Subject: fixing a gripper's jaw plates to their pull rods. Each plate is steel, 9.5 mm thick, and hangs on two hard-chromed rods of 19.95 mm that pass square through 28 mm holes in it. The plate alone is too thin to stay square on the rods.

I need the piece that joins plate and rod. The fitter slides the plate along the rods until the bricks' gap is right and then locks it from below, with a hand tool. The rods lie 260 mm to one side of the plate's middle and 200 mm to the other, so the nearer one carries more: up to 815 N along its length. Taking the rod's axis as zero, a stiffening rib on the same face of the plate lies 22.5 mm above it. Along the rod there is 30 mm of room in front of the plate.

The plate is a welded part and gets painted. Eight per gripper, so 2,400 a year.

The plate needs a longer grip on the rod and a lock that can be set anywhere along it. A turned hub welded to the plate gives both. S235 is enough for the load and welds well.

The body is 42 mm across, which passes 1.5 mm under the rib, and 22 mm long. A spigot of 27.7 mm and 8 mm length drops into the plate's hole and places the hub for welding without standing out behind. Together they hold the rod over 30 mm.

The finished bore is 20 mm. Welding distorts it, so both hubs of a plate are reamed in one jig afterwards. A hub turned to 20 mm at once would leave the reamer nothing to cut. So it is turned to 19.5 mm, as the model has it, and the reamer takes the last 0.5 mm.

An M8 thread through the wall, halfway along the body, takes a set screw from below. At 10 N m it presses with about 6 kN. At a friction of 0.15 on both sides of the rod that holds some 1.8 kN, against 815 N.

The model, in build123d:

```python
"""Jaw hub. The rod's axis is z, the plate's front face is z = 0, and y points down."""

from typing import NamedTuple
from build123d import *

PITCH = {3: 0.5, 4: 0.7, 5: 0.8, 6: 1, 8: 1.25, 10: 1.5, 12: 1.75, 16: 2, 20: 2.5, 24: 3}  # ISO 261
FINE = 1.5  # pitch of oil ports and cable glands
NIPPLE_THREAD = 10
NIPPLE_PITCH = 1
CLEARANCE = {3: 3.4, 4: 4.5, 5: 5.5, 6: 6.6, 8: 9, 10: 11, 12: 13.5, 16: 17.5, 20: 22, 24: 26}  # ISO 273
SPOT_FACE = {5: 10, 6: 11, 8: 15, 10: 18, 12: 20, 16: 26, 18: 26, 24: 48}  # DIN 974
LEAD_IN = 0.8  # chamfer at the mouth of a seat
WAYS = {"+X": (1, 0, 0), "-X": (-1, 0, 0), "+Y": (0, 1, 0), "-Y": (0, -1, 0), "+Z": (0, 0, 1), "-Z": (0, 0, -1)}


def facing(way, x=0, y=0, z=0):
    """The plane through a point whose normal points that way."""
    return Plane((x, y, z), (0, 1, 0) if "X" in way else (1, 0, 0), WAYS[way])


def broken(profile, edge=0.5):
    """A turned outline (r, z), anticlockwise, with its outer corners chamfered; a third number is that corner's own chamfer."""
    points = []
    for before, corner, after in zip([profile[-1], *profile], profile, [*profile[1:], profile[0]]):
        a, p, b = (Vector(*q[:2]) for q in (before, corner, after))
        size = corner[2] if len(corner) > 2 else edge
        back, on = (a - p).normalized(), (b - p).normalized()
        if size and p.X > 0 and on.cross(back).Z > 0.9:
            points += [tuple(p + back * size)[:2], tuple(p + on * size)[:2]]
        else:
            points.append(corner[:2])
    return points


def turned(profile, edge=0.5, plane=Plane.XY):
    """The solid of revolution of an outline (r, z) about the plane's normal."""
    with BuildPart() as part:
        with BuildSketch(Plane.XZ):
            Polygon(*broken(profile, edge), align=None)
        revolve(axis=Axis.Z)
    return part.part if plane is Plane.XY else part.part.moved(plane.location)


class Holes(NamedTuple):
    """Like holes that start on a plane whose normal points out of the metal."""

    plane: Plane
    spots: list
    size: float  # thread, or the diameter of a plain or reamed hole or of a seat
    depth: float
    kind: str = "tapped"  # tapped, tapped through, clear, plain, plain through, reamed, reamed blind, seat
    sunk: float = 0  # height of a counterbore or spot face above the plane
    sunk_d: float = 0
    fine: bool = False

    @property
    def pitch(self):
        return (NIPPLE_PITCH if self.size == NIPPLE_THREAD else FINE) if self.fine else PITCH[self.size]

    @property
    def core(self):
        return round(self.size - self.pitch, 1)

    @property
    def d(self):
        return CLEARANCE[self.size] if self.kind == "clear" else self.size

    @property
    def drilled(self):
        return self.depth + (3 * self.pitch if self.kind == "tapped" else 0)

    @property
    def through(self):
        return self.kind in ("clear", "reamed") or "through" in self.kind

    @property
    def overrun(self):
        """How far the tap goes past a through hole."""
        return 2 * self.pitch if self.kind == "tapped through" else 0

    @property
    def head_room(self):
        return self.sunk_d or SPOT_FACE[self.size]

    def places(self, lift=0):
        return [self.plane.location * Pos(x, y, lift) for x, y in self.spots]

    def opposite(self, depth, kind="clear", **more):
        """The holes in line with these in the piece that lies on them, which is so thick."""
        return Holes(self.plane.offset(depth), self.spots, self.size, depth, kind, **more)

    def outline(self):
        r = self.d / 2
        floor = [(0, -self.drilled), (self.core / 2, -self.drilled), (self.core / 2, -self.depth)] if self.kind == "tapped" else [(0, -self.depth)]
        mouth = [(r, -LEAD_IN), (r + LEAD_IN, 0)] if self.kind == "seat" else [(r, 0)]
        above = [(self.head_room / 2, 0), (self.head_room / 2, self.sunk)] if self.sunk else []
        return [*floor, (r, -self.depth), *mouth, *above, (0, self.sunk)]

    def threads(self):
        return [thread(self.size, a.position, b.position, pitch=self.pitch) for a, b in zip(self.places(), self.places(-self.depth))] if "tapped" in self.kind else []


def cutters(*sets):
    return [tool.moved(place) for holes in sets for tool in [turned(holes.outline(), 0).solid()] for place in holes.places()]


def bore(*sets):
    """Takes sets of holes out of the part that is being built."""
    add(cutters(*sets), mode=Mode.SUBTRACT)


def thread(d, start, end, male=False, pitch=None):
    return {"male": male, "d": d, "pitch": pitch or PITCH[d], "from": list(start), "to": list(end)}


ROD_BUSH = (20, 23, 25)  # ISO 3547


def drilled(profile, *holes):
    """A turned piece with holes."""
    with BuildPart() as part:
        add(turned(profile))
        bore(*holes)
    return part.part


HUB_D, HUB_LENGTH, COMB_HOLE = 42, 22, 28  # a spigot finds each hub its place, and the bores are reamed after welding
HUB_BORE = ROD_BUSH[0] - 0.5  # as turned; the reamer takes the rest
JAW_HUB = [(HUB_BORE / 2, -8), (COMB_HOLE / 2 - 0.15, -8), (COMB_HOLE / 2 - 0.15, 0), (HUB_D / 2, 0), (HUB_D / 2, HUB_LENGTH), (HUB_BORE / 2, HUB_LENGTH)]
JAW_HUB_HOLE = Holes(facing("+Y", 0, HUB_D / 2, HUB_LENGTH / 2), [(0, 0)], 8, 13, "tapped through")

result = drilled(JAW_HUB, JAW_HUB_HOLE)
```
